This panel closes the lower half of a recorder case and carries all its controls. Users type and press on it with wet hands. 400 a year.

Datum: the case's centre, y toward the hinge.

- Case: opening 321 x 207, corners 21. M3 bosses at (146, 90), (-146, 90), (-154, -84), (134, -96).
- Keyboard: cutout 268 x 100, body 271 x 103, hung from below on M2.5 screws at (±99, 55) and (±139, -15) from its centre.
- Joystick at (117, 60), where the lid has a recess: boot 28, M2.5 screws at ±16.
- Free to place, by body size: nine function buttons, a red button and a link socket, 12; three of 16; one each of 10 and 8; four of 6; two lamps of 3; a 9 mm grommet. Within x ±98 the shut lid's monitor and its folded shades leave at least 10.5 above the panel, but only 8.5 forward of y -13; the socket of 10 stands 15 high, so it goes outside that, and the other sockets stand up to 10.
- Snap-in parts that grip 2 mm, by cutout: 14 x 7 (two), 22 x 8, 12.9 x 19.2, 9 x 5.

A flat sheet with many cutouts suits the laser: every hole comes in one setting, with no tooling. I use aluminium 5052-H32, painted. The snap-in parts fix its thickness at 2 mm.

The panel is 320 x 206 with 20 mm corners, so it drops into the case with about 0.5 mm all round. The keyboard takes the front, centred at (-11, -45), where hands rest. It sits left of the middle to free a strip on the right for the nine function buttons. They stand in one column at x 149, 17.7 apart, which leaves room for their nuts.

Sockets, lamps and switches fill the band behind the keyboard, so their leads do not lie over the keys.

The round holes for buttons, sockets and lamps are 0.2 larger than their parts, and the joystick's 0.4, so paint does not bind them. The weakest place is the 8 mm strip in front of the keyboard.

The model, in CadQuery:

```python
"""Control panel."""

import cadquery as cq

CLEAR = {1.6: 1.8, 2: 2.2, 2.5: 2.7, 3: 3.4, 4: 4.5, 5: 5.5, 6: 6.6}  # ISO 273


def corners(x, y):
    return [(x, y), (-x, y), (-x, -y), (x, -y)]


PANEL_SIZE = (320, 206)
PANEL_T = 2
PANEL_SCREWS = [(146, 90), (-146, 90), (-154, -84), (134, -96)]
KEYS_AT = (-11, -45)
KEYS_SIZE = (268, 100)
KEYBOARD_SCREWS = [(-110, 10), (88, 10), (-150, -60), (128, -60)]
GREEN_BUTTONS = [(149, 56 - k * 17.7) for k in range(9)]
LINK_AT, RED_AT, BNC_AT, POWER_AT, JOYSTICK_AT, CHARGE_AT, ROCKER_AT, GAUGE_AT = (-132, 26), (-37, 34), (-105, 50), (-27, 68), (117, 60), (79, 85), (76, 48), (48, 32)
AUX_AT, RCA_AT, AUDIO_AT, LAMPS_AT, USB_AT = [(-56, 68), (4, 68)], [(-85, 55), (-85, 26)], [(-107, 83), (-107, 26)], [(-12, 32), (17, 32)], [(48, 67), (48, 51)]
PANEL_GROMMET = (-128, 72)
GROMMET_HOLE = 9
JOYSTICK_SCREWS = [(JOYSTICK_AT[0] + x, JOYSTICK_AT[1] + y) for x, y in corners(16, 16)]
USB_SIZE, GAUGE_SIZE, ROCKER_SIZE, SLIDER_SIZE, SLIDER_AT = (14, 7), (22, 8), (12.9, 19.2), (9, 5), (28, 32)

keys_window = (
    cq.Workplane("XY", origin=(*KEYS_AT, 0))
    .rect(*KEYS_SIZE)
    .extrude(PANEL_T)
    .edges("|Z")
    .fillet(2)
)

result = (
    cq.Workplane("XY")
    .rect(*PANEL_SIZE)
    .extrude(PANEL_T)
    .edges("|Z")
    .fillet(20)
    .cut(keys_window)
    .faces(">Z")
    .workplane(origin=(0, 0, PANEL_T))
    .pushPoints(USB_AT).rect(*USB_SIZE).cutThruAll()
    .pushPoints([GAUGE_AT]).rect(*GAUGE_SIZE).cutThruAll()
    .pushPoints([ROCKER_AT]).rect(*ROCKER_SIZE).cutThruAll()
    .pushPoints([SLIDER_AT]).rect(*SLIDER_SIZE).cutThruAll()
    .pushPoints(PANEL_SCREWS).hole(CLEAR[3])
    .pushPoints(KEYBOARD_SCREWS + JOYSTICK_SCREWS).hole(CLEAR[2.5])
    .pushPoints([*GREEN_BUTTONS, LINK_AT, RED_AT]).hole(12.2)
    .pushPoints([*AUX_AT, POWER_AT]).hole(16.2)
    .pushPoints(RCA_AT + AUDIO_AT).hole(6.2)
    .pushPoints(LAMPS_AT).hole(3.2)
    .pushPoints([BNC_AT]).hole(10.2)
    .pushPoints([CHARGE_AT]).hole(8.2)
    .pushPoints([JOYSTICK_AT]).hole(28.4)
    .pushPoints([PANEL_GROMMET]).hole(GROMMET_HOLE)
)
```
